Small windows are needed for the infrared emitters in a drone's sensor head. Each sits in a hole 5.7 mm across, in the upright wall of a drum. The drum is 34 mm in outside diameter and its wall is 1.1 mm thick.

- The emitter sits behind the hole, on its axis, and its light must pass.
- The eye must look black and hide what is inside.
- Fitted from outside; up to 1 mm may stand into the drum.
- It should follow the drum's surface without a sharp edge to catch a finger.
- No load beyond handling; dry air, 0 to 40 °C.
- Three in each head, 180,000 a year.

Black to the eye but open to infrared means a polycarbonate with a dye that passes infrared. It is moulded, and the colour needs no coating.

The eye is a plain disc 5.6 mm across, 0.05 mm smaller than its hole all round. Its straight edge is as long as the 1.1 mm wall is thick, so glue can hold over most of the wall's depth. Nothing on the disc stops it from going right through the hole, so a rest inside the drum must hold its back face 15.55 mm from the drum's axis until the glue has set. A collar would give a stop, but it would show on a drum this small, and there is no load that calls for one.

The outer face is slightly domed, so that the middle stands 0.35 mm above the rim. That sits well on the drum's curve, which falls away by about 0.2 mm across the eye. The rim is rounded by 0.3 mm to leave no sharp edge. At 1.7 mm in all, the piece is thin enough to lose little light.

The model, in build123d:

```python
"""Turret eye."""

import math
from build123d import *

WALL = 1.1
TURRET_EYE_D = 5.6


def tan(angle):
    return math.tan(math.radians(angle))


def ring(corners):
    """A closed wire through (point, radius) corners."""
    spots, runs, edges = [Vector(p) for p, _ in corners], [], []
    for k, (at, (_, radius)) in enumerate(zip(spots, corners)):
        back, on = (spots[k - 1] - at).normalized(), (spots[(k + 1) % len(spots)] - at).normalized()
        half = back.get_angle(on) / 2
        reach, rise = radius / tan(half), radius / math.sin(math.radians(half)) - radius
        runs.append((at + back * reach, at + (back + on).normalized() * rise, at + on * reach) if radius else (at,))
    for run, after in zip(runs, runs[1:] + runs[:1]):
        if len(run) > 1:
            edges.append(Edge.make_three_point_arc(*run))
        edges.append(Edge.make_line(run[-1], after[0]))
    return Wire(edges)


def turned(profile, spot=(0, 0), at=Plane.XY):
    """A solid of revolution from (radius, height, corner radius) corners."""
    face = Face(ring([(at.from_local_coords((spot[0] + r, spot[1], z)), corner) for r, z, corner in profile]))
    return Solid.revolve(face, 360, Axis(at.from_local_coords((*spot, 0)), at.z_dir))


r = TURRET_EYE_D / 2
with BuildPart() as eye:
    add(turned([(0, -WALL, 0), (r, -WALL, 0), (r, 0.25, 0.3), (1, 0.6, 6), (0, 0.6, 0)]))

result = eye.part
```
